In the rear bay of a gel analyser, three hose pumps work beside the main circuit board. This part stops liquid from a loose hose or leaking pump from reaching the board.

- Datum, mm: x=0 middle, y=0 instrument front, z=0 bench.
- It stands on a polypropylene drip tray, in a step along the rim: x 44 to 48, bottom z=36.5, rear end y=351. The joint must be tight, and liquid must run back into the tray.
- Pumps: heads up to z=144, flanges up to z=146; the nearest flange ends at x=40.
- Circuit board: edge at x=52, from y=257 to 353, underside z=51.5.
- Room: a bulkhead in front at y=235, screw tips behind at y=352 and the rear panel at y=355.5, a cable mount above at z=145.
- It carries no load but splashes, from pumps that deliver up to 80 ml/min.
- Liquids: 5% acetic acid and bleach.
- Quantity: 150 a year.

A flat rectangle does this job, laser cut from 4 mm polypropylene sheet. That is the tray's own material, so its foot can be welded into the step, which makes the joint tight. It also withstands the acid and bleach.

The 4 mm thickness fills the step. It also leaves 4 mm to the pump flange on one side and 4 mm to the circuit board on the other.

The wall is 107.5 mm high, from the step at z=36.5 to z=144. That is level with the tops of the pump heads, 2 mm below those of their flanges, and 1 mm below the cable mount's limit. Whether spray can pass over it is to be tested.

It is 115 mm long. The front edge at y=236 stands 1 mm behind the bulkhead, to clear it. The rear edge ends with the tray at y=351, 1 mm short of the screw tips. This leaves both ends open, by 1 mm at the bulkhead and 4.5 mm at the rear panel, and the circuit board reaches 2 mm past the rear edge. Whether spray can pass round the ends is to be tested too. No holes or folds are needed.

The part in build123d (millimetres):

```python
"""Splash wall. It stands in a step of the tray's rim, between pumps and controller."""

from build123d import *

FOOT_H = 25
SKIN, PLATE = 1.5, 3  # steel covers, aluminium chassis
FLOOR_Z = FOOT_H + SKIN
WALL_Y = 232
BACK_Y = WALL_Y + PLATE
TRAY_X = (-142, 48)
TRAY_Y = (40, 351)
TRAY_H = 12
TRAY_STEP = 2
SPLASH_TOP = 144
TANK_COVER = 4


def rect(x0, x1, y0, y1, r=0):
    return [(x0, y0, r), (x1, y0, r), (x1, y1, r), (x0, y1, r)]


def pad(outline, z0, z1, plane=Plane.XY, mode=Mode.ADD):
    """Sketches an outline of corners (x, y) or (x, y, radius), and extrudes it from z0 to z1 above the plane."""
    with BuildSketch(plane.offset(z0)) as sketch:
        Polygon(*[p[:2] for p in outline], align=None)
        for x, y, r in [p for p in outline if p[2:] and p[2]]:
            fillet(sketch.vertices().sort_by_distance((x, y, 0))[0], r)
    extrude(sketch.sketch, z1 - z0, dir=plane.z_dir, mode=mode)


with BuildPart() as wall:
    pad(rect(BACK_Y + 1, TRAY_Y[1], FLOOR_Z + TRAY_H - TRAY_STEP, SPLASH_TOP), TRAY_X[1] - TANK_COVER, TRAY_X[1], Plane.YZ)

result = wall.part
```
